A cover is needed for the snap fastening on a chest's lid. The datum is the middle of the lid's lower front edge, with distances up the lid and out from its wood.

It stands on a steel plate whose face is 1.2 mm out, with 0.74 mm of space behind. The plate has four slots, 0.66 × 1.7 mm, centred 3.77 mm either side, 2.9 and 9.2 mm up. Inside sits a spring clip 6 mm wide, from 4.5 to 12 mm up and 5.85 mm out.

A loop's flat crossbar, 1.5 × 0.76 mm, lies on the plate and passes out at both sides. It rests with its upper edge 6.6 mm up, must turn, and slides 0.8 mm down. The loop's arms are 8.6 mm apart. As the lid shuts, a tongue 5 mm wide enters from below, to 3 mm up and 2.7 mm out.

The bar pulls down with 20 N. Loop and spring are in place before the cover goes on. Old-brass look; 50,000 a year.

The cover has to drop over a bar that is already in place, so its side windows are open toward the plate. They are 2.3 mm long, which is the bar's 1.5 mm plus its 0.8 mm of travel. They reach 2.5 mm above the plate, and the bar's 1.68 mm diagonal can turn in them. Under 20 N each window edge carries 10 / (0.46 × 0.76) = 29 MPa.

The body is 0.46 mm DC01 steel, 8 mm wide. That leaves 0.3 mm to each arm of the loop. At 6.5 mm out it clears the spring's top by 0.2 mm, and by 0.1 mm at the rounded edges.

Only the round upper end is drawn. At the lower end, the sides and a lip fold down separately, so no deep corner has to be formed. Below the lip, 4.4 mm out, the mouth is open for the tongue.

Four tabs pass through the plate and are clinched inward behind it, with no extra fasteners. The finish is darkened brass plate.

The part in OpenSCAD (millimetres):

```openscad
// Housing.

$fn = 96;

SHEET = 0.46;
PLATE_H = 1.2;
BOSS_W = 8; // over the outer faces of the sides
HOUSING_START = 0.6;
HOUSING_END = 14.5;
HOUSING_H = 6.5;
HOUSING_ROUND = 1.4;
LIP_W = 6;
LIP_Z = 4.4;
LIP_R = 1;
LIP_BEND = 0.9;
TAB_W = 1.6;
TAB_L = 1;
TAB_R = 0.25;
TAB_Y = [2.9, 9.2];
TAB_NECK = SHEET - TAB_R;
BAR_W = 1.5;
TRAVEL = 0.8;
WINDOW_END = 6.6;
WINDOW_Z = 3.7;
WINDOW_R = 0.3;
WINDOW_W = BAR_W + TRAVEL;
EPS = 0.01;

function arc(centre, r, from, to, steps = $fn / 4) =
    [for (i = [0:steps])
        let (a = from + (to - from) * i / steps)
        centre + r * [cos(a), sin(a)]];

// A disc as thick as the rounding of its upper edge.
module round_disc(r, rounding) {
    rotate_extrude()
        polygon(concat([[0, 0]], arc([r - rounding, 0], rounding, 0, 90), [[0, rounding]]));
}

// Hangs from a wall whose outer face is x = 0, passes the hasp plate, and is folded in behind it.
module tab() {
    bend = [-TAB_R - SHEET, PLATE_H - TAB_NECK];
    rotate([90, 0, 0])
        linear_extrude(TAB_W, center = true)
            polygon(concat(
                [[0, PLATE_H + EPS]],
                arc(bend, TAB_R + SHEET, 0, -90),
                [bend + [-TAB_L, -TAB_R - SHEET], bend + [-TAB_L, -TAB_R]],
                arc(bend, TAB_R, -90, 0),
                [[-SHEET, PLATE_H + EPS]]
            ));
}

// A hump with a round far end. The blank is notched at the mouth, so sides and lip fold down with no corner between them.
module housing_form(inset, foot = PLATE_H) {
    r = BOSS_W / 2 - inset;
    centre = HOUSING_END - BOSS_W / 2;
    shoulder = HOUSING_H - HOUSING_ROUND;
    hull() {
        // round end
        translate([0, centre, foot])
            cylinder(r = r, h = shoulder - foot);
        translate([0, centre, shoulder])
            round_disc(r, HOUSING_ROUND - inset);

        // bends at the mouth
        for (side = [-1, 1]) {
            translate([side * (BOSS_W / 2 - LIP_BEND), HOUSING_START + LIP_BEND, foot])
                cylinder(r = LIP_BEND - inset, h = shoulder - foot);
            translate([side * (BOSS_W / 2 - HOUSING_ROUND), HOUSING_START + LIP_BEND, shoulder])
                rotate([90, 0, 0])
                    round_disc(HOUSING_ROUND - inset, LIP_BEND - inset);
        }
    }
}

// windows for the crossbar
module windows() {
    translate([0, WINDOW_END - WINDOW_W / 2, 0])
        rotate([90, 0, 90])
            linear_extrude(2 * BOSS_W, center = true)
                offset(r = WINDOW_R) offset(delta = -WINDOW_R)
                    square([WINDOW_W, 2 * WINDOW_Z], center = true);
}

module lip() {
    translate([0, HOUSING_H])
        offset(r = LIP_R) offset(delta = -LIP_R)
            square([LIP_W, 2 * (HOUSING_H - LIP_Z)], center = true);
}

// mouth for the tongue, under the lip
module mouth() {
    translate([0, HOUSING_START + LIP_BEND, 0])
        rotate([90, 0, 0])
            linear_extrude(HOUSING_START + LIP_BEND)
                difference() {
                    square([2 * BOSS_W, 3 * HOUSING_H], center = true);
                    lip();
                }
}

union() {
    difference() {
        housing_form(0);
        housing_form(SHEET, PLATE_H - EPS);
        windows();
        mouth();
    }
    for (y = TAB_Y, side = [0, 1])
        mirror([side, 0, 0])
            translate([BOSS_W / 2, y, 0])
                tab();
}
```
